- Keeps glued work off the steel bar of a clamp, and slides to wherever the work needs it.
- Bar: 22 mm high, 8 mm wide, edges rounded 1.5 mm, flanks hollowed. A 5 mm pin, 12 mm long, crosses it on the centreline, and the spacer must slide past.
- With the jaws shut, two spacers share 44 mm of bar.
- The jaw pads begin 25 mm above the bar's axis; the work must still meet them.
- Load: a panel's weight, taken as 200 N over two spacers.
- It has to go on and off by hand, stay put when the clamp is turned over, and let dried glue crack off.
- 100,000 a year, two to a clamp.

Glue bonds poorly to polypropylene, and PP bends without cracking, so it suits a clip that is pushed on by hand. The clip goes over the bar from above. Its mouth narrows to about 6 mm under the 8 mm bar and pinches the lower edges.

Each spacer is 21.5 mm long, so two fit in the 44 mm. The crowned top stands 20.7 mm above the axis: 9.7 mm clear of the bar and below the pads. A wider channel at mid-height, 13.8 mm across, lets the 12 mm pin through.

The body is 38 mm wide to support the work, but two chambers hollow it out and leave thin walls that can spring. All of this is one section along the bar with 0.6° of draft, and a 1.5 mm end wall closes only the chambers, so it pulls lengthwise from the mould. Four slanted ribs on each side give the fingers a hold; they need two slides.

The part in FreeCAD (millimetres):

```python
"""Spacer. A clip that is pushed onto the bar from above and pinches its lower edges; open on Z = 0."""

from math import radians, sin, tan

import FreeCAD as App
import Part
from FreeCAD import Vector

CORE_DRAFT = 0.6
SPACER_L, SPACER_HALF, SPACER_FOOT, SPACER_WALL = 21.5, 19, -22, 1.5
FINGER_HALF, FINGER_Y, FINGER_RIBS, FINGER_PITCH = 17.5, (-4, 10), 4, 3.5
SPACER = [(0, SPACER_FOOT), (SPACER_HALF, SPACER_FOOT, 1.5), (SPACER_HALF, -5), *[(FINGER_HALF, y) for y in FINGER_Y], (SPACER_HALF, 11), (SPACER_HALF, 16.5, 1.5), (0, 24.5, 45)]
SPACER_CLIP = [(0, -23), (6, -23), (3, -12.3), (3, -11.3), (3.8, -10.3), (3.8, -8.5), (4.4, -6), (4.4, -4.5), (6.9, -3.2), (6.9, 3.2), (4.4, 4.5),
               (4.4, 11), (2.5, 11), (2.5, 12.5), (4.4, 12.5), (4.4, 19), (0, 19)]
SPACER_CHAMBER = [(5.8, -12), (7.3, -20.4), (17.4, -20.4), (17.4, -5.8), (15.9, -4.8), (15.9, 10.8), (17.4, 11.8), (17.4, 15.5), (5.8, 18.7),
                  (5.8, 5.4), (8.3, 4.1), (8.3, -4.1), (5.8, -5.4)]


def outline(corners, z):
    """A polygon through corners (x, y), rounded where they are (x, y, radius)."""
    points = [Vector(c[0], c[1], z) for c in corners]
    bends = []
    for i, corner in enumerate(corners):
        point = points[i]
        if len(corner) == 2:
            bends.append([point])
            continue
        radius = corner[2]
        before = (points[i - 1] - point).normalize()
        after = (points[(i + 1) % len(points)] - point).normalize()
        half_angle = before.getAngle(after) / 2
        setback = radius / tan(half_angle)
        middle = point + (before + after).normalize() * (radius / sin(half_angle) - radius)
        bends.append([point + before * setback, middle, point + after * setback])
    edges = []
    for bend, following in zip(bends, bends[1:] + bends[:1]):
        if len(bend) == 3:
            edges.append(Part.Arc(*bend).toShape())
        edges.append(Part.LineSegment(bend[-1], following[0]).toShape())
    return Part.Wire(edges)


def both_sides(half):
    """The corners of a symmetric outline from those of its right half."""
    return half + [(-c[0], *c[1:]) for c in half[-2:0:-1]]


def grown(corners, by):
    """The corners, given counterclockwise, with every side moved outward."""
    points = [Vector(c[0], c[1], 0) for c in corners]
    result = []
    for i, (x, y, *radius) in enumerate(corners):
        before = (points[i] - points[i - 1]).normalize()
        after = (points[(i + 1) % len(points)] - points[i]).normalize()
        k = by / (1 + before.dot(after))
        result.append((x + k * (before.y + after.y), y - k * (before.x + after.x), *[r + by for r in radius]))
    return result


def drafted(corners, height, angle):
    """A prism of the outline from Z = 0 to height, toward which it narrows by the draft."""
    top = grown(corners, -height * tan(radians(angle)))
    return Part.makeLoft([outline(corners, 0), outline(top, height)], True, True)


def spacer_slot():
    return drafted(grown(both_sides(SPACER_CLIP), SPACER_L * tan(radians(CORE_DRAFT))), SPACER_L, CORE_DRAFT)


def finger_rib(length, width, height):
    """A bar with round ends, centred on the origin along X and rising from Z = 0."""
    r = width / 2
    a = length / 2 - r
    wire = Part.Wire([
        Part.LineSegment(Vector(-a, -r, 0), Vector(a, -r, 0)).toShape(),
        Part.Arc(Vector(a, -r, 0), Vector(a + r, 0, 0), Vector(a, r, 0)).toShape(),
        Part.LineSegment(Vector(a, r, 0), Vector(-a, r, 0)).toShape(),
        Part.Arc(Vector(-a, r, 0), Vector(-a - r, 0, 0), Vector(-a, -r, 0)).toShape(),
    ])
    return Part.Face(wire).extrude(Vector(0, 0, height))


spacer = drafted(both_sides(SPACER), SPACER_L, CORE_DRAFT)
top_face = max(spacer.Faces, key=lambda face: face.CenterOfMass.z)
spacer = spacer.makeChamfer(0.5, top_face.Edges)
spacer = spacer.cut(spacer_slot())
chamber = drafted(SPACER_CHAMBER, SPACER_L - SPACER_WALL, CORE_DRAFT)
spacer = spacer.cut(chamber).cut(chamber.mirror(Vector(0, 0, 0), Vector(1, 0, 0)))

ribs = []
for side in (1, -1):
    finger = App.Placement(
        Vector(side * (FINGER_HALF - 0.5), sum(FINGER_Y) / 2, SPACER_L / 2),
        App.Rotation(Vector(0, 1, 0), side * 90),
    )
    for i in range(FINGER_RIBS):
        offset = (i - (FINGER_RIBS - 1) / 2) * FINGER_PITCH
        rib = finger_rib(10, 1.4, 1)
        rib.Placement = finger * App.Placement(Vector(offset, 0, 0), App.Rotation(Vector(0, 0, 1), 70))
        ribs.append(rib)
spacer = spacer.fuse(ribs)

result = spacer
Part.show(result)
```
